Dirty water leaves a floor squeegee upward through this connection. The cleaner plugs the hose in and pulls it out by hand. Datum: the top face of the squeegee's body, on the outlet's axis.

- Body: aluminium plate 15 mm thick with a 36 mm through-hole. Its underside is 25 mm above the floor.
- Hose end: a soft rubber cuff, 44 mm outside, 24 mm long, on a stiff 38 mm neck. It must seal against the fan's suction.
- A steel plate slides over the body from the front and stops 25 mm ahead of the axis.
- Water and air must be picked up near the floor.
- Side pull of the hose: about 50 N.
- Grit, water and detergent.
- 400 a year.

Every surface is round, so the spigot is turned from thick 6061 tube. It is left bare; whether the detergent attacks it must be tested.

The socket is sized by the cuff: 43.6 mm bore for a 44 mm cuff, so the rubber is squeezed 0.2 mm all round. That seals against suction, and the cuff still pulls out by hand. The squeeze is 6.7% of the cuff's 3 mm wall. In soft rubber with a modulus of about 1.5 MPa that gives 4/3 x 1.5 x 0.067 = 0.13 MPa on 3300 mm², or about 440 N, and with a wet friction of 0.3 the pull is about 130 N, less with a twist. A 42.6 mm bore would squeeze the wall by 0.7 mm, or 23%, and the pull would be about 450 N, too much for a hand. The socket is 34 mm deep for the 24 mm cuff, and a lead-in that opens to 44.6 mm at its mouth guides the cuff in. The outside is 47 mm, which leaves a 1.7 mm wall and 1.5 mm to the steel plate in front.

Below, a 35.9 mm snout is glued into the 36 mm hole, and the larger body stands on the top face as a shoulder that takes the hose's side pull. The snout runs on 10 mm below the plate, to 15 mm above the floor, where the water is. Its bore is 32 mm.

The part in OpenSCAD (millimetres):

```openscad
// Spigot.

$fn = 96;

SQUEEGEE_T = 15;
SPIGOT_D = 47;
SPIGOT_H = 38;
SNOUT = 10;
CUFF_D = 44;

// The socket squeezes the soft cuff by 0.2 all round: it seals, and still pulls out by hand
SOCKET_R = CUFF_D / 2 - 0.2;
SNOUT_Z = -SQUEEGEE_T - SNOUT;
SPIGOT = [
    [16, SNOUT_Z],
    [17.5, SNOUT_Z],
    [17.95, SNOUT_Z + 0.5],
    [17.95, 0],
    [SPIGOT_D / 2, 0],
    [SPIGOT_D / 2, SPIGOT_H - 0.5],
    [SPIGOT_D / 2 - 0.5, SPIGOT_H],
    [SOCKET_R + 0.5, SPIGOT_H],
    [SOCKET_R, SPIGOT_H - 2],
    [SOCKET_R, 4],
    [16, 4]
];

rotate_extrude()
    polygon(SPIGOT);
```
